- Guides one roller chain of a small tracked vehicle round a fixed axle. Forty are needed a year.
- Chain: ISO 606 08B-1, pitch 12.7, rollers 8.5, 7.75 between its inner plates; the plates are 11.8 high. The chain's pitch circle here is Ø45.1.
- It turns on two sealed ball bearings, 12 × 24 × 6, whose outer faces are 22 apart. A loose sleeve of Ø15.5 stands between their inner rings.
- The chain's centre plane lies 7 from the inboard bearing face.
- Radial load up to 650 N from ground and chain together, at 216 rpm.
- Mud and grit get between chain and teeth.

A pitch circle of 45.1 mm at 12.7 mm pitch means 11 teeth. Grit wears them, so the piece is C45 steel, turned in one with its hub; the teeth are then milled.

They are 7 mm wide, to enter the 7.75 mm between the plates, and chamfered on both sides to 3.7 mm at the tips, so a chain that wanders sideways finds its way back on.

The hub is Ø30 × 22 mm. That leaves 3 mm of wall round the bearings, and 1.6 mm under the chain's plates, which come down to a radius of 16.6 mm. Each bearing is pressed against a web 10 mm long, so the web sets their distance. Its Ø21 bore clears the sleeve.

The model, in build123d:

```python
"""Idler."""

import math
from build123d import *

BEARING = {"6901": (12, 24, 6), "6904": (20, 37, 9), "6805": (25, 37, 7), "16006": (30, 55, 9), "6006": (30, 55, 13), "32004": (20, 42, 15),
           "7002": (15, 32, 9), "708": (8, 22, 7), "HK2012": (20, 26, 12)}
CHAIN_08B = dict(pitch=12.7, roller=8.5, inside=7.75, plates=14.2, height=11.8)  # ISO 606
LEAD_IN = 0.5
RACE_FIT = 0.01
CHAIN_X = 85
SPROCKET_T = 7
IDLER_TEETH = 11
TOOTH_RISE, TOOTH_RELIEF, RELIEF_ANGLE = 3.5, 1.65, 30  # ISO 606: the tips over the pitch circle; what each side's chamfer takes off them
IDLER_HUB_D = 30
IDLER_X = 78
IDLER_L = 22
IDLER_WEB = 21


def sin(angle):
    return math.sin(math.radians(angle))


def cos(angle):
    return math.cos(math.radians(angle))


def heading(a, b):
    return math.degrees(math.atan2(b[1] - a[1], b[0] - a[0]))


def polar(r, angle, centre=(0, 0)):
    return centre[0] + r * cos(angle), centre[1] + r * sin(angle)


def face_of(edges):
    return Face(Wire(edges))


def turn_at(a, b, c):
    return (heading(b, c) - heading(a, b) + 180) % 360 - 180


def rounded(points, radius=0):
    """A polygon through corners (x, y), or (x, y, r) where a corner has a radius of its own."""
    bends = []
    for k, b in enumerate(points):
        a, c, r = points[k - 1], points[(k + 1) % len(points)], b[2] if len(b) > 2 else radius
        turn = turn_at(a, b, c)
        inward = heading(a, b) + turn / 2 + math.copysign(90, turn)
        back = r * abs(sin(turn / 2) / cos(turn / 2))
        bends.append((polar(back, heading(b, a), b), polar(r / cos(turn / 2) - r, inward, b), polar(back, heading(b, c), b)))
    arcs = [Edge.make_three_point_arc(*b) for b in bends if math.dist(b[0], b[2]) > 1e-6]
    lines = [Edge.make_line(a[2], b[0]) for a, b in zip(bends, bends[1:] + bends[:1]) if math.dist(a[2], b[0]) > 1e-6]
    face = face_of(arcs + lines)
    return face if face.normal_at().Z > 0 else -face


def half_section(points):
    """What a turned piece is revolved from: corners (diameter, z), or (diameter, z, chamfer)."""
    flat, out = [(p[0] / 2, p[1]) for p in points], []
    for k, p in enumerate(points):
        near = (flat[k - 1], flat[(k + 1) % len(flat)])
        out += [polar(p[2], heading(flat[k], q), flat[k]) for q in near] if any(p[2:]) else [flat[k]]
    return Plane.XZ * rounded(out)


DOWN = (Align.CENTER, Align.CENTER, Align.MAX)


def holes(places, d, depth=None):
    """Holes from each place down its z axis; without a depth, right through."""
    with Locations(*places):
        if depth:
            Cylinder(d / 2, depth, align=DOWN, mode=Mode.SUBTRACT)
        else:
            Hole(d / 2)


def pitch_radius(chain, teeth):
    return chain["pitch"] / 2 / sin(180 / teeth)


def sprocket_outline(chain, teeth):
    """Roller seats with straight flanks, the first seat on +x."""
    r, seat_r, flank = pitch_radius(chain, teeth), chain["roller"] / 2 + 0.15, 20 + 90 / teeth
    tip_r, edges = r + TOOTH_RISE, []
    start = polar(seat_r, 90 + flank, (r, 0))
    along = start[0] * cos(flank) + start[1] * sin(flank)
    tip = polar(math.sqrt(along**2 + tip_r**2 - math.hypot(*start) ** 2) - along, flank, start)
    for k in range(teeth):
        at = lambda p, side=1, n=k: polar(math.hypot(*p), side * heading((0, 0), p) + 360 * n / teeth)
        edges += [Edge.make_line(at(tip, -1), at(start, -1)), Edge.make_three_point_arc(at(start, -1), at((r - seat_r, 0)), at(start)),
                  Edge.make_line(at(start), at(tip)), Edge.make_three_point_arc(at(tip), at((tip_r, 0), 1, k + 0.5), at(tip, -1, k + 1))]
    return face_of(edges)


SPROCKET_X = CHAIN_X - SPROCKET_T / 2


def tooth_rim(teeth, z):
    """The corners of a sprocket's blank round its chamfered rim, from its face at z upward."""
    tip = 2 * (pitch_radius(CHAIN_08B, teeth) + TOOTH_RISE)
    foot = tip - 2 * TOOTH_RELIEF * cos(RELIEF_ANGLE) / sin(RELIEF_ANGLE)
    return [(foot, z), (tip, z + TOOTH_RELIEF), (tip, z + SPROCKET_T - TOOTH_RELIEF), (foot, z + SPROCKET_T)]


def sprocket_teeth(teeth, z):
    rim = tooth_rim(teeth, z)
    extrude(Plane.XY.offset(z) * sprocket_outline(CHAIN_08B, teeth), SPROCKET_T, dir=(0, 0, 1))
    for (foot, face), (tip, edge) in (rim[:2], rim[:1:-1]):
        revolve(half_section([(foot, face), (2 * tip - foot, face), (2 * tip - foot, 2 * edge - face)]), mode=Mode.SUBTRACT)


def idler_blank(teeth=None):
    """Two bearings are pressed in against its web; with teeth, it has their rim."""
    _, outside, width = BEARING["6901"]
    race, z = outside - RACE_FIT, SPROCKET_X - IDLER_X
    rim = [(IDLER_HUB_D, z), *tooth_rim(teeth, z), (IDLER_HUB_D, z + SPROCKET_T)] if teeth else []
    return half_section([(race, 0, LEAD_IN), (IDLER_HUB_D, 0, LEAD_IN), *rim, (IDLER_HUB_D, IDLER_L, LEAD_IN), (race, IDLER_L, LEAD_IN),
                         (race, IDLER_L - width), (IDLER_WEB, IDLER_L - width), (IDLER_WEB, width), (race, width)])


teeth = IDLER_TEETH

with BuildPart() as idler:
    sprocket_teeth(teeth, SPROCKET_X - IDLER_X)
    holes([(0, 0)], IDLER_HUB_D)
    revolve(idler_blank())

result = idler.part
```
